- Needed: an outlet that spreads argon into an even, gentle sheet across a round powder bed 120 mm wide, carrying off fume without lifting powder.
- Datum: the bed's centre, at deck level; x points right, y back.
- Supply: 20 m³/h through a 28 mm hole in the chamber's right wall. The wall's inner face is at x 182, the hole's centre at y 14 and 23 mm up.
- Floor: a flat deck 20 mm thick, which may be tapped.
- Moving past: a powder blade reaches to x 76, and its arm passes over at a height of 49 mm.
- Surroundings: fine metal powder and warm argon. The inside must be cleanable.
- Quantity: 60 a year.

The gas arrives 14 mm off the bed's middle, in one fast stream. It has to be slowed and spread before it leaves.

I mill a 6061 block, 98 x 150 x 45 mm, and hollow it from below into two chambers. The deck is their floor, so the nozzle opens for cleaning when its four screws are out. It passes 4 mm under the blade's arm.

A baffle hangs between the chambers and leaves a slit of 3 x 128 mm. That is 384 mm², 0.62 of the inlet's 616 mm², so the gas spreads sideways before it goes through.

It leaves by 17 x 4 holes of 6 mm, 1923 mm² in all, at 0.00556/0.00192 = 2.9 m/s. The outer holes span 126 mm, wider than the bed. The lowest row is centred 10 mm above the deck, to spare the powder.

Inner corners of 8.5 mm radius let a stout cutter reach the 40 mm depth.

The model, in FreeCAD:

```python
"""Inlet nozzle. Two plenums, closed below by the deck: the gas passes under the baffle between them, and leaves through rows of holes.

The origin is the machine's front left corner, on the floor: the bed's centre, at deck level, lies at x 188, y 158, z 545.
"""

import FreeCAD as App
import Part
from FreeCAD import Vector

X, Z = Vector(1, 0, 0), Vector(0, 0, 1)


def span(size, middle=0):
    return middle - size / 2, middle + size / 2


def grown(ends, by):
    return ends[0] - by, ends[1] + by


def length_of(ends):
    return ends[1] - ends[0]


CLEARANCE = {3: 3.4, 4: 4.5, 5: 5.5, 6: 6.6, 8: 9}
CAP_HEAD = {3: 5.5, 4: 7, 5: 8.5, 6: 10, 8: 13}
DECK_Z = (525, 545)
BED = DECK_Z[1]  # the powder's surface
BUILD_Y = 158
WALL = 15
ROOM_X = (71, 370)
OUTER_X = grown(ROOM_X, WALL)
PIPE = 32
PIPE_WALL = 2
PIPE_BORE = PIPE - 2 * PIPE_WALL
STUB_Y = (58, 172)
INLET_AT = Vector(OUTER_X[1], STUB_Y[1], BED + 23)
NOZZLE_X = (272, ROOM_X[1])
DUCT_Y = span(150, BUILD_Y)
DUCT_Z = (BED, BED + 45)
JET, JET_PITCH, JET_ROWS, JET_COLUMNS, JET_Z = 6, 7.5, 4, 17, BED + 10
BAFFLE_X, BAFFLE_SLIT, PLENUM_Z = (326, 332), 3, DUCT_Z[1] - 5  # the baffle hangs from the ceiling
NOZZLE_BOLTS = [Vector(x, y, BED) for x in grown(NOZZLE_X, -12) for y in grown(DUCT_Y, -5.5)]
BOLT_D, BOLT_GRIP = 4, 40.5


def block(x, y, z):
    """A box between three pairs of levels."""
    return Part.makeBox(length_of(x), length_of(y), length_of(z), Vector(x[0], y[0], z[0]))


def oblong(x, y, z, r):
    """A box with its upright edges rounded."""
    box = block(x, y, z)
    upright = [e for e in box.Edges if abs(e.tangentAt(e.FirstParameter).z) > 0.9]
    return box.makeFillet(r, upright)


def holes(d, points, way, depth):
    return [Part.makeCylinder(d / 2, depth, p, way) for p in points]


def cleared(d, points, grip, counterbore):
    """The clearance holes of a joint, with their counterbores."""
    heads = [p + Z * grip for p in points]
    return holes(CLEARANCE[d], points, Z, grip) + holes(CAP_HEAD[d] + 1, heads, Z, counterbore)


(front, wall), width = NOZZLE_X, grown(DUCT_Y, -11)
jets = [Vector(front, BUILD_Y + JET_PITCH * (k - JET_COLUMNS // 2), JET_Z + JET_PITCH * row)
        for k in range(JET_COLUMNS) for row in range(JET_ROWS)]

slit = oblong((front + 6, wall - 6), width, (BED, BED + BAFFLE_SLIT), 8.5)
plenums = [oblong(ends, width, (BED, PLENUM_Z), 8.5)
           for ends in ((front + 6, BAFFLE_X[0]), (BAFFLE_X[1], wall - 6))]
cavity = slit.multiFuse(plenums).removeSplitter()

part = block(NOZZLE_X, DUCT_Y, DUCT_Z).cut(cavity)
part = part.cut(holes(PIPE_BORE, [INLET_AT], -X, WALL + 7))
part = part.cut(holes(JET, jets, X, 15))
part = part.cut(cleared(BOLT_D, NOZZLE_BOLTS, BOLT_GRIP, 5))

result = part.removeSplitter()
Part.show(result)
```
